- The flat surface over which a sander's conveyor belt slides. It sets the height of the panel under two sanding drums.
- Lengths count from the bed's middle, positive toward the outfeed.
- Belt: rubber, 640 mm wide, sliding on the top face at up to 29 m/min. Its rollers have their tops level with that face; their axes are at −695 mm (diameter 101) and +685 mm (diameter 140).
- Below: five cross ribs, 15.88 mm thick and 650 mm long, at 0, ±285 and ±570 mm. Side plates stand with their inner faces 650 mm apart and their top edges level with the bed's underside.
- Room: the side plates rise past the belt from +602 mm on.
- Load: 2,500 N down from each drum, across the width, at −240 and +45 mm; panels up to 100 kg.
- Panels must come out within ±0.1 mm across 600 mm.
- Wood dust, no heating.
- 150 a year.

Any dip in this face goes straight into the panel, so stiffness and flatness decide the design.

- **Thickness, 12 mm:** each drum presses 45 mm from a rib. Taking one bay as a simple beam with I = 670 × 12³ / 12 = 96,480 mm⁴, the plate gives 2,500 × 45² × 240² / (3 × 210,000 × 96,480 × 285) = 0.017 mm. At 8 mm it would give 3.4 times as much, 0.057 mm, over half of the 0.1 mm allowed.
- **Making:** plasma-cut from S235 plate and welded to its ribs. Welding pulls the plate out of flat, so it is stress-relieved first and the top is milled last.
- **Width, 670 mm:** the bed reaches 10 mm over each side plate, so it rests on both and supports the belt out to its edges.
- **Length, 1,200 mm:** ends 2 mm short of the raised side plates.
- **Ends:** the top falls 3 mm over the last 15 mm, so the belt doesn't run onto a sharp edge.
- **Surface:** left bare, since the belt would rub paint off.

The part in build123d (millimetres):

```python
"""Bed."""

import math
from build123d import *

BED_T = 12
BED_HALF, BED_LONG = 335, 1200


def start(axis, span):
    """The sketch plane from which a feature runs over its span."""
    return {"X": Plane.YZ.offset(min(span)), "Y": Plane.XZ.offset(-max(span)), "Z": Plane.XY.offset(min(span))}[axis]


def about(half, middle=0):
    return middle - half, middle + half


def outline(corners):
    """A face from corners (u, v), or (u, v, radius) where rounded."""
    points, stops, edges = [Vector(*c[:2]) for c in corners], [], []
    for k, (corner, p) in enumerate(zip(corners, points)):
        if len(corner) == 2:
            stops.append((p, p))
            continue
        a, b = (points[k - 1] - p).normalized(), (points[(k + 1) % len(points)] - p).normalized()
        half, radius = math.acos(a.dot(b)) / 2, corner[2]
        stops.append((p + a * (radius / math.tan(half)), p + b * (radius / math.tan(half))))
        edges.append(Edge.make_three_point_arc(stops[-1][0], p + (a + b).normalized() * (radius / math.sin(half) - radius), stops[-1][1]))
    edges += [Edge.make_line(p[1], q[0]) for p, q in zip(stops, stops[1:] + stops[:1]) if (p[1] - q[0]).length > 1e-6]
    return Face(Wire.combine(edges)[0])


def pad(axis, face, span, mode=Mode.ADD):
    plane = start(axis, span)
    extrude(plane * face, amount=abs(span[1] - span[0]), dir=plane.z_dir, mode=mode)


def prism(axis, corners, span, mode=Mode.ADD):
    pad(axis, outline(corners), span, mode)


with BuildPart() as part:
    prism("X", [(-BED_LONG / 2, 0), (BED_LONG / 2, 0), (BED_LONG / 2, BED_T - 3), (BED_LONG / 2 - 15, BED_T), (15 - BED_LONG / 2, BED_T), (-BED_LONG / 2, BED_T - 3)], about(BED_HALF))

result = part.part
```
